Carries one end of a tilting camera drum and the servo that turns it, and closes one side of the robot's nose. Datum: the tilt axis at the drum's middle; x outward along the axis, y rearward, z up.
- Bearing 8 x 16 x 5 mm, from x 34 to 39; the drum's trunnion ends at x 39.
- Opening in the body: y -11 to 33.5, top at z 16, bottom at z -35. Three M2.5 screws come through its front wall at x 41, z -30, -12 and 6.
- A pan below is held by two M4 screws at x 39, y 3 and 26.
- Servo: nose 11.8 mm across; its spline runs from 4.6 to 10 mm beyond its mounting face. Ears take M2 screws at y -8.3 and 19.3.
- A foam strip, 3 mm along x and squeezed to 1.6 mm, seals front, top and rear. A gasket on the pan seals the bottom and surrounds the M4 screws.
- Half of a 0.3 kg drum at 5 g; 0.3 N m stall torque. 200 a year.

Bearing seat and locating faces must agree, so I mill the plate from 6061. It seats metal on metal against the front wall and the top of the opening. At the rear it stays 0.2 mm clear, so it is never located twice.

The thickness comes from the servo: with 11 mm, its face is at x 45 and the spline enters the trunnion by 4 mm.

The bearing slides into a 16.01 mm seat, 5 mm deep, from the drum side. Behind it the hole narrows to 12.4 mm, which leaves a 1.8 mm shoulder for the outer ring and clears the servo's nose by 0.3 mm.

A step 3 mm wide runs round the front, top and rear edges for the foam. In front it leaves only 1.4 mm of metal beside the bearing, and 1.1 at the seat's chamfered mouth, but half the drum at 5 g is just 7 N. All screws go into blind threads, so none opens a leak through the plate. The three front screws, though, pass the wall behind the foam, where water could creep under their heads and along the bare joint. They are therefore set with thread lock, on the thread and under the head.

The part in CadQuery (millimetres):

```python
"""Servo cheek, about the tilt axis at the drum's middle. It lies on the -x side, so outward is -x here.

SHELL_Z, LEDGE_Z, NOTCH_Y, DRUM_Y, DRUM_Z and the places in CHEEK_SCREWS and CHEEK_FOOT_Y count from the robot's centre on the ground.
"""

import math
import cadquery as cq

BLOCK = 144  # robot's centre to the outside of its front wall
SHELL_Z = 35
WALL = 4
LEDGE_Z = 86
NOTCH_HALF = 34
NOTCH_Y = -95.5
CHEEK_T, CHEEK_GAP = 11, 0.2
CHEEK_X = NOTCH_HALF + CHEEK_T
SEAL_T, SEAL_GAP = 3, 1.6  # foam seal round a cheek, free and squeezed
CHEEK_SCREWS = [(41, 58 + 18 * k) for k in (-1, 0, 1)]  # x, z
CHEEK_FOOT_X, CHEEK_FOOT_Y = 39, (-126, -103)
DRUM_Y = -129
DRUM_Z = 70
BEARING = (8, 16, 5)
BEARING_SEAT = 16.01
CHEEK_HOLE = 12.4
SERVO_EARS = (-8.3, 19.3)
TAPS = {"tray": (3.3, 10, 7.5), "cheek": (2.05, 6, 4.8), "servo": (1.6, 4.5, 3.8)}
POINT = math.tan(math.radians(31))  # height of a 118 degree drill point, per mm of radius


def drilled(d, depth, thread, thread_depth):
    """The room of a blind hole that runs from z = 0 down, with its thread and its drill point."""
    return (
        cq.Workplane("XZ")
        .polyline([
            (0, 1),
            (thread / 2, 1),
            (thread / 2, -thread_depth),
            (d / 2, -thread_depth),
            (d / 2, -depth),
            (0, -depth - POINT * d / 2),
        ])
        .close()
        .revolve(360, (0, 0, 0), (0, 1, 0))
    )


def tapped(places, size, use):
    """Tapped holes at all points of a workplane that faces out of the part."""
    d, depth, thread_depth = TAPS[use]
    room = drilled(d, depth, size, thread_depth).val()
    return places.eachpoint(lambda loc: room.moved(loc), True)


CHEEK_BOX = (WALL - BLOCK - DRUM_Y, SHELL_Z - DRUM_Z, NOTCH_Y - CHEEK_GAP - DRUM_Y, LEDGE_Z - DRUM_Z)  # y, z, y, z about the tilt axis
y0, z0, y1, z1 = CHEEK_BOX

# inner edges of the seal's rebate at the front, rear and top
seal_y0 = y0 + SEAL_GAP
seal_y1 = NOTCH_Y - DRUM_Y - SEAL_GAP
seal_z1 = z1 - SEAL_GAP

cheek = (
    cq.Workplane("YZ", origin=(-CHEEK_X, 0, 0))
    .moveTo(y0, z0)
    .rect(y1 - y0, z1 - z0, centered=False)
    .extrude(CHEEK_T - SEAL_T)
    .moveTo(seal_y0, z0)
    .rect(seal_y1 - seal_y0, seal_z1 - z0, centered=False)
    .extrude(CHEEK_T)
)

# bearing seat, with a chamfered mouth
cheek = (
    cheek.copyWorkplane(cq.Workplane("YZ", origin=(-NOTCH_HALF, 0, 0)))
    .pushPoints([(0, 0)])
    .cboreHole(CHEEK_HOLE, BEARING_SEAT, BEARING[2])
    .faces(">X")
    .edges("%CIRCLE")
    .chamfer(0.3)
)

front = cq.Workplane("XZ", origin=(0, y0, 0)).pushPoints([(-x, z - DRUM_Z) for x, z in CHEEK_SCREWS])
foot = cq.Workplane("YX", origin=(0, 0, z0)).pushPoints([(y - DRUM_Y, -CHEEK_FOOT_X) for y in CHEEK_FOOT_Y])
ears = cq.Workplane("ZY", origin=(-CHEEK_X, 0, 0)).pushPoints([(0, y) for y in SERVO_EARS])

cheek = (
    cheek.cut(tapped(front, 2.5, "cheek"))
    .cut(tapped(foot, 4, "tray"))
    .cut(tapped(ears, 2, "servo"))
)

result = cheek
```
